This is the underside cover of a round delivery robot, removed to change a wheel. Heights are from the floor; x is to the left and y to the rear of the axis.

- Chassis: a steel plate of radius 262, underside at 42. Eight M4 standoffs end at 37, at (±100, ±218) and (±218, ±112).
- Skirt: radius 274, lower edge at 58, with light slots from 67 up. Lap it, but don't cover the slots.
- Tyres: 38 wide, 140 across, at x ±183, moving 10.5 up and down on their springs; their brake housings, 66 across, reach x 222.
- Casters swivel within radius 78 at y ±173.
- Sensor beams need 25 x 25 at (±196, 157), turned with their aim, 8 degrees outward from straight back.
- Drain pipes, 10 across, pass at (239, -54) and (-239, 54).
- Keep 30 mm off the floor and within radius 285.
- Wet floors; temperature changes of 30 K.
- 100 a year.

A shallow round dish at 100 a year suits vacuum forming: one simple tool, and ABS that shrugs off mop water. The 3 mm sheet thins to about 2.6.

Its floor lies on the standoffs, which puts the underside at 34.4. The side rises with 4 degrees of draft to radius 280 and stops at 66, lapping the skirt by 8 mm and ending 1 mm below the light slots. The corner's inside radius of 27 mm draws easily and still clears the plate's edge by about 2 mm.

All openings are routed with the floor on the table: 50 x 148 for each tyre with a bay for the brake, 168 across for each caster, and windows for beams and pipes.

ABS grows more than steel, by about 245 x 0.00007 x 30 = 0.5 mm at the outer screws. The screw holes are 5.5 mm, leaving 0.75 mm all round.

The part in build123d (millimetres):

```python
"""Bottom pan."""

import math
from build123d import *

BASE_R = 280
PAN_FLOOR, PAN_TOP, PAN_WALL = 37, 66, 2.6                # inside of the floor; 3 mm sheet as it thins in forming
DECK_SEAT = 323
DECK_WALL = 2.6
COVER_CORNER = 27
COVER_DRAFT = 4
DRAIN_XY = (214, -54)
DRAIN_HOLE_D = 12
DRAIN_LEAN = 5                                                                        # outward, so that the pipes end 33 outboard of the tyres' tracks
GUTTER_Z = DECK_SEAT + DECK_WALL
PAN_SCREW_XY = ((100, 218), (218, 112))
WHEEL_OPENING, CASTER_OPENING_R = (50, 148, 8), 84
BELL_OPENING = (225, 35, 6)                                                           # to x, half width, corner; for the motor's brake
DROP_XY = (187, 96)
DROP_TOE = 8
DROP_PAN_OPENING = (28, 26, 4, -62)
WHEEL_X = 183
CASTER_Y = 173
CLEAR = {3: 3.4, 4: 4.5, 5: 5.5, 6: 6.6, 8: 9, 10: 11}


def fourfold(x, y, about=(0, 0)):
    return [(about[0] + i * x, about[1] + j * y) for i, j in ((1, 1), (-1, 1), (-1, -1), (1, -1))]


def both_sides(x, y):
    return [(x, y), (-x, y)]


def outline(*corners):
    """A face through corners (x, y) or (x, y, radius)."""
    points = [c[:2] for c in corners]
    turn = sum(a[0] * b[1] - a[1] * b[0] for a, b in zip(points, points[1:] + points[:1]))
    with BuildSketch() as face:
        Polygon(*(points if turn > 0 else points[::-1]), align=None)
        for x, y, *radius in corners:
            if radius:
                fillet(face.vertices().sort_by_distance((x, y, 0))[0], radius[0])
    return face.sketch


def formed(tool, wall, z0, z1):
    """The section of a sheet drawn over a round tool, trimmed to z0 and z1."""
    with BuildSketch() as section:
        add(tool)
        offset(amount=wall)
        add(tool, mode=Mode.SUBTRACT)
        with Locations((0, z0)):
            Rectangle(2 * BASE_R, z1 - z0, align=Align.MIN, mode=Mode.INTERSECT)
    return Plane.XZ * section.sketch


def rounded(width, height, radius, z):
    with BuildSketch() as window:
        with Locations((0, z)):
            SlotOverall(width, height) if radius is None else RectangleRounded(width, height, radius)
    return window.sketch


def cover_tool(flat, way, edge, wall, *middle):
    """Section of the forming tool: a flat, a large corner and a drafted side that reaches BASE_R less the wall at the edge."""
    slope = math.tan(math.radians(COVER_DRAFT))
    side = lambda z: BASE_R - wall + slope * way * (z - edge)
    far = edge + way * 20
    return outline(*middle, (side(flat), flat, COVER_CORNER), (side(far), far), (-20, far))


def pan_tool():
    return cover_tool(PAN_FLOOR, 1, PAN_TOP, PAN_WALL, (-20, PAN_FLOOR))


def drains_at(z):
    """Where the two pipes pass a height."""
    x = DRAIN_XY[0] + (GUTTER_Z - z) * math.tan(math.radians(DRAIN_LEAN))
    return [(x, DRAIN_XY[1]), (-x, -DRAIN_XY[1])]


PAN_DRAINS = drains_at(PAN_FLOOR - PAN_WALL / 2)
PAN_SCREWS = [p for xy in PAN_SCREW_XY for p in fourfold(*xy)]
DROP_PLACES = [Pos(x, y) * Rot(0, 0, 180 - math.copysign(DROP_TOE, x)) for x, y in both_sides(*DROP_XY)]


def wheel_openings():
    """For the drive wheels with their brakes"""
    end, half, corner = BELL_OPENING
    with BuildSketch() as openings:
        with Locations(*both_sides(WHEEL_X, 0)):
            RectangleRounded(*WHEEL_OPENING)
        with Locations(*both_sides((WHEEL_X + end) / 2, 0)):
            RectangleRounded(end - WHEEL_X, 2 * half, corner)
    return openings.sketch


def pan_openings():
    """For the drive wheels, the casters and the rear drop sensors"""
    with BuildSketch() as openings:
        add(wheel_openings())
        with Locations((0, CASTER_Y), (0, -CASTER_Y)):
            Circle(CASTER_OPENING_R)
        add([place * rounded(*DROP_PAN_OPENING) for place in DROP_PLACES])
    return openings.sketch


with BuildPart() as pan:
    revolve(formed(pan_tool(), PAN_WALL, 0, PAN_TOP), Axis.Z)
    extrude(pan_openings(), PAN_TOP, mode=Mode.SUBTRACT)
    with Locations(*[(x, y, PAN_FLOOR) for x, y in PAN_SCREWS]):
        Hole(CLEAR[5] / 2, 5)      # wide holes let the plastic grow on the steel plate
    with Locations(*[(x, y, PAN_FLOOR) for x, y in PAN_DRAINS]):
        Hole(DRAIN_HOLE_D / 2, 5)

result = pan.part
```
